Please design the hand nut that locks a sensor cable's head to a male M12 x 1 plug. It spins freely on the head but never comes off.

Zero is the rear face of the head's collar; forward is toward the plug. The collar is 10.8 mm across and 1.2 thick, on a neck of 9.5. An O-ring, 10.6 mm outside and 1.5 thick, sits against the collar's front. The nut slides on from behind, over collar and ring. The cable's moulding, 13 mm across, later closes the neck at -2.0, and the nut should keep 0.4 to 1 mm of end play.

When tight, the plug's rim must stop at +2.4, to squeeze the ring by a fifth. The plug's thread accepts 7 mm of nut.

Fingers apply 0.4 N m, which makes 160 N along the axis. Stay within 16 mm diameter. Expect coolant, vibration and up to 80 °C. Volume: 200,000 a year.

A plastic nut would relax at 80 °C and could then shake loose, so the nut is free-cutting brass, turned from bar and nickel plated against coolant.

A rear flange 1.2 mm thick, bored 9.75 mm, runs on the neck and pulls on the collar over 17 mm², at 9.4 MPa if the collar takes all 160 N. It leaves 0.8 mm of end play. Ahead of it the bore is 11 mm, which passes the collar and backs the ring.

That bore ends in a shoulder 3.6 mm from the nut's rear, where the plug's rim stops at the distance asked. A relief of 12.2 mm diameter and 1.5 mm width lets the threading tool run out before the shoulder. The thread is 5.5 mm long.

The outside is 14.5 mm with 56 straight knurl grooves, 0.25 mm deep, for wet fingers. The wall left under them at the relief is 0.9 mm.

CAD program (FreeCAD, mm):

```python
"""Coupling nut.

z = 0 is the nut's rear face and z points toward the plug. With the nut tight, the brief's zero,
the rear face of the head's collar, lies at z = FLANGE_T.
"""

import FreeCAD as App
import Part
from FreeCAD import Vector

THREAD_D = 12
PITCH = 1
NECK_D = 9.5
COLLAR_T = 1.2
NUT_D, RIM_D, NUT_CHAMFER = 14.5, 13.8, 0.2
NUT_L, RIM_L = 10.6, 1.5
KNURL_TEETH, KNURL_DEPTH = 56, 0.25
FLANGE_T = 1.2
FLANGE_BORE = NECK_D + 0.25
RING_CORD = 1.5
SEAL_GAP = 0.8 * RING_CORD  # a shoulder in the nut stops the plug this far from the collar; its bore backs the ring
RELIEF_D, RELIEF_W = 12.2, 1.5  # thread run-out
THREAD_L = NUT_L - FLANGE_T - COLLAR_T - SEAL_GAP - RELIEF_W

step = (NUT_D - RIM_D) / 2
thread_z = NUT_L - THREAD_L
relief_z = thread_z - RELIEF_W
lead_in = (RELIEF_D - THREAD_D) / 2

# half section as (radius, z): the outside going up, then the bore going down
profile = [
    (FLANGE_BORE / 2, 0),
    (RIM_D / 2 - NUT_CHAMFER, 0),
    (RIM_D / 2, NUT_CHAMFER),
    (RIM_D / 2, RIM_L),
    (NUT_D / 2, RIM_L + step),
    (NUT_D / 2, NUT_L - RIM_L - step),
    (RIM_D / 2, NUT_L - RIM_L),
    (RIM_D / 2, NUT_L - NUT_CHAMFER),
    (RIM_D / 2 - NUT_CHAMFER, NUT_L),
    (RELIEF_D / 2, NUT_L),
    (THREAD_D / 2, NUT_L - lead_in),
    (THREAD_D / 2, thread_z),
    (RELIEF_D / 2, thread_z),
    (RELIEF_D / 2, relief_z),
    ((THREAD_D - PITCH) / 2, relief_z),
    ((THREAD_D - PITCH) / 2, FLANGE_T),
    (FLANGE_BORE / 2, FLANGE_T),
]
points = [Vector(r, 0, z) for r, z in profile]
section = Part.Face(Part.makePolygon(points + points[:1]))
nut = section.revolve(Vector(0, 0, 0), Vector(0, 0, 1), 360)

# straight knurl: 90 degree grooves, drawn a little past the outside of the nut
root = NUT_D / 2 - KNURL_DEPTH
reach = 1.4 * KNURL_DEPTH
corners = [Vector(root, 0, 0), Vector(root + reach, -reach, 0), Vector(root + reach, reach, 0)]
groove = Part.Face(Part.makePolygon(corners + corners[:1])).extrude(Vector(0, 0, NUT_L))
grooves = [groove.rotated(Vector(0, 0, 0), Vector(0, 0, 1), i * 360 / KNURL_TEETH) for i in range(KNURL_TEETH)]
nut = nut.cut(grooves)

result = nut
Part.show(result)
```
